- First gear of a reduction drive, fixed on a motor's shaft.
- Distances run from the motor's front face.
- Shaft: 2 diameter, 6.5 long, with a straight knurl of 2.15 from 2.2 to 5.7.
- It drives a nylon wheel at 9.75 centres, lying from 2.9 to 4.4: 30 teeth, module 0.5, 20° pressure angle, profile shift -0.35, addendum 1.25 modules. Reduction 3.33:1.
- Motor and gear enter the gearbox together through a hole of 6.2.
- Another gear passes over the shaft's end at 7.6.
- 15,400 rpm free; 6 mN m at stall, which happens when a wheel is held.
- Greased, indoors. Yearly need: 12,000.

The ratio and the 30-tooth wheel call for nine teeth. So few would have thin roots, so I shift the profile outward by 0.35 module, which the wheel's −0.35 balances. The tips come to 5.8 mm and pass the 6.2 mm hole.

Acetal runs well against the nylon wheel at this speed and is stiff enough to hold a press fit. Injection moulding gives the teeth directly.

The bore is 1.95 mm. Its 0.05 mm of interference centres the gear on the 2 mm shaft, while the knurl bites in and carries the torque. About 0.7 mm of plastic is left between bore and tooth root. The gear is 3.5 mm long although only 1.5 mm meshes: the extra length covers the whole knurl. A 0.2 mm lead-in at one end starts it straight in the press.

The part in CadQuery (millimetres):

```python
"""Motor pinion. z = 0 is the end with the lead-in; it faces the motor, 2.2 from the motor's front face."""

import math
import cadquery as cq

MESHES = [(9, 30, 0.5, 20, 0.35, -0.35, 1.25), (10, 30, 0.6, 20, 0.35, -0.35, 1.3), (10, 24, 0.7, 20, 0.35, -0.2, 1.25), (10, 20, 0.8, 25, 0.15, -0.15, 1.1)]
PINION_ADDENDUM, TIP_CLEARANCE, ROOT_ROUND, BACKLASH = 0.95, 0.2, 0.25, 0.16  # in modules
PINION_W = 3.5
GEAR_EDGE = 0.2
PRESS_FIT = 0.05  # centres the gear; the shaft's knurl carries the torque
MOTOR_SHAFT = 2


def polar(radius, angle):
    return radius * math.cos(angle), radius * math.sin(angle)


def gear_outline(teeth, module, pressure_angle, shift, addendum, mate_addendum, start_angle):
    """Involute spur teeth, the first of them at start_angle; under the base circle the flanks are radial, clear of the mate's tips, and the roots round."""
    alpha, pitch = math.radians(pressure_angle), module * teeth / 2
    base, tip, root = pitch * math.cos(alpha), pitch + module * (addendum + shift), pitch - module * (mate_addendum + TIP_CLEARANCE - shift)
    thickness = module * (math.pi / 2 + 2 * shift * math.tan(alpha) - BACKLASH / 2)

    def half_angle(r):
        roll = math.acos(min(base / r, 1))
        return thickness / (2 * pitch) + math.tan(alpha) - alpha - math.tan(roll) + roll

    def flank(r, way, middle):
        return polar(r, middle + way * half_angle(r))

    foot = root + module * ROOT_ROUND
    start = max(base, foot)
    halfway = (start + tip) / 2
    step = 2 * math.pi / teeth
    first = math.radians(start_angle)
    outline = cq.Workplane("XY").moveTo(*flank(foot, -1, first))
    for i in range(teeth):
        middle = first + i * step
        if start > foot:
            outline = outline.lineTo(*flank(start, -1, middle))
        outline = (
            outline.threePointArc(flank(halfway, -1, middle), flank(tip, -1, middle))
            .threePointArc(polar(tip, middle), flank(tip, 1, middle))
            .threePointArc(flank(halfway, 1, middle), flank(start, 1, middle))
        )
        if start > foot:
            outline = outline.lineTo(*flank(foot, 1, middle))
        outline = outline.threePointArc(polar(root, middle + step / 2), flank(foot, -1, middle + step))
    return outline.close()


def pinion_outline(mesh):
    """It has a gap on -x."""
    teeth, _, module, angle, shift, _, wheel_addendum = MESHES[mesh]
    return gear_outline(teeth, module, angle, shift, PINION_ADDENDUM, wheel_addendum, 180 + 180 / teeth)


bore = MOTOR_SHAFT - PRESS_FIT
result = (
    pinion_outline(0)
    .extrude(PINION_W)
    .faces("<Z")
    .workplane(origin=(0, 0, 0))
    .cskHole(bore, bore + 2 * GEAR_EDGE, 90)
)
```
